Inside an animatronic animal's chest, one level part holds the neck's lower bearing and the motor that turns the head. Measured from the vertical neck axis, two upright leg pipes of 26.9 mm stand 145 mm behind and 90 to each side. The flange bearing has a 15 mm bore and two M6 bolts, 53 mm apart across the body. The gearmotor's 10 mm shaft points down, 117.6 mm behind and 6.4 left, with three M5 screws evenly spaced on a 44 mm circle, one of them 3.8 mm behind the shaft and 21.7 to its left. Two 14 mm stop posts stand on the part, at 38.8 ahead and 24.1 right, and at 12.7 ahead and 43.8 left; their tops are held by a plate above. A push on the nose puts 1.3 kN sideways on one post. The soft body leaves 85 mm to each side, and all screws must be reached from below. Yearly need: 20.

Almost all the load lies in the plane of the part: bearing forces and the 1.3 kN at a post. A flat plate is stiff that way, so 5 mm S235 is enough, laser-cut with every hole and left unfolded.

It is welded between the two leg pipes. Its edges reach 84 mm out and are scalloped around the pipes with 0.1 mm to spare, so the plate locates itself and gets a curved weld.

Toward the neck it narrows to 74 mm and ends in a round pad of 56 mm radius. The posts' outer sides lie 52.7 mm from the axis, so the pad leaves about 3 mm for their welds.

The shaft passes through a 17 mm hole, clear of the steel, because the bearing alone must guide it. The motor stands on top; a 14 mm hole lets its shaft through, and 5.5 mm holes take its screws from below.

The model, in CadQuery:

```python
"""Neck deck. The neck's axis stands at x = -70, y = 0; x runs toward the tail, y to the animal's right, and z = 0 is the underside."""

import math
import cadquery as cq

CRANK_BORE = 10
LEG_Y = 90
JOINT_MOTOR = (64, 32, 8, 44, 5, 50, 24, 27, 40, 115, CRANK_BORE, 26)
MOTOR_BOSS_ANGLES = (90, 210, 330)
NECK_MOTOR_TURN = 10
PIPE_D = 26.9
PLATE_T = 5
SHOULDER_X = 75
CRANK = 25
LINK = 100
ROCKER = 67
SHAFT_D = 15
NECK_X = -70
NECK_ROCKER_MID, NECK_PAD_R, NECK_PLATE_Y, DECK_Y, DECK_EAR = 55, 56, 37, 84, 24
FLANGE_PITCH = 53
CLEARANCE = {3: 3.4, 4: 4.5, 5: 5.5, 6: 6.6, 8: 9, 10: 11}


def polar(length, angle):
    return cq.Vector(length * math.cos(math.radians(angle)), length * math.sin(math.radians(angle)))


def crank_centre(axis_x, middle, hand):
    """Crank centre of a centred crank and rocker."""
    axis = cq.Vector(axis_x, 0)
    centre = axis + polar(math.sqrt(ROCKER ** 2 - CRANK ** 2), middle) + polar(LINK, middle + 90 * hand)
    return cq.Vector(round(centre.x, 1), round(centre.y, 1))


def motor_bolts(motor, centre, turn):
    """The bolts of a motor that hangs with its z down, so its angles run clockwise from above."""
    return [centre + polar(motor[3] / 2, turn - angle) for angle in MOTOR_BOSS_ANGLES]


FLANGE_BOLTS = [(NECK_X, side * FLANGE_PITCH / 2) for side in (-1, 1)]
NECK_CRANK = crank_centre(NECK_X, NECK_ROCKER_MID, -1)


def both_sides(half):
    return [*half, *((x, -y) for x, y in half[::-1])]


half = [(NECK_X, -NECK_PLATE_Y), (SHOULDER_X - 3 * DECK_EAR, -NECK_PLATE_Y), (SHOULDER_X - DECK_EAR, -DECK_Y), (SHOULDER_X + DECK_EAR, -DECK_Y)]

# The round end that carries a bearing of the neck and the two posts.
neck_pad = cq.Workplane("XY").center(NECK_X, 0).circle(NECK_PAD_R).extrude(PLATE_T)

# A plate that is welded between two leg tubes, with a gearmotor on it.
result = (
    cq.Workplane("XY")
    .polyline(both_sides(half))
    .close()
    .extrude(PLATE_T)
    .edges("|Z")
    .fillet(6)
    .union(neck_pad)
    .faces(">Z")
    .workplane(origin=(0, 0, 0))
    .pushPoints([(SHOULDER_X, -LEG_Y), (SHOULDER_X, LEG_Y)])
    .hole(PIPE_D + 0.2)
    .pushPoints([(NECK_CRANK.x, NECK_CRANK.y)])
    .hole(CRANK_BORE + 4)
    .pushPoints([(p.x, p.y) for p in motor_bolts(JOINT_MOTOR, NECK_CRANK, NECK_MOTOR_TURN)])
    .hole(CLEARANCE[5])
    .pushPoints([(NECK_X, 0)])
    .hole(SHAFT_D + 2)
    .pushPoints(FLANGE_BOLTS)
    .hole(CLEARANCE[6])  # for a KFL002
)
```
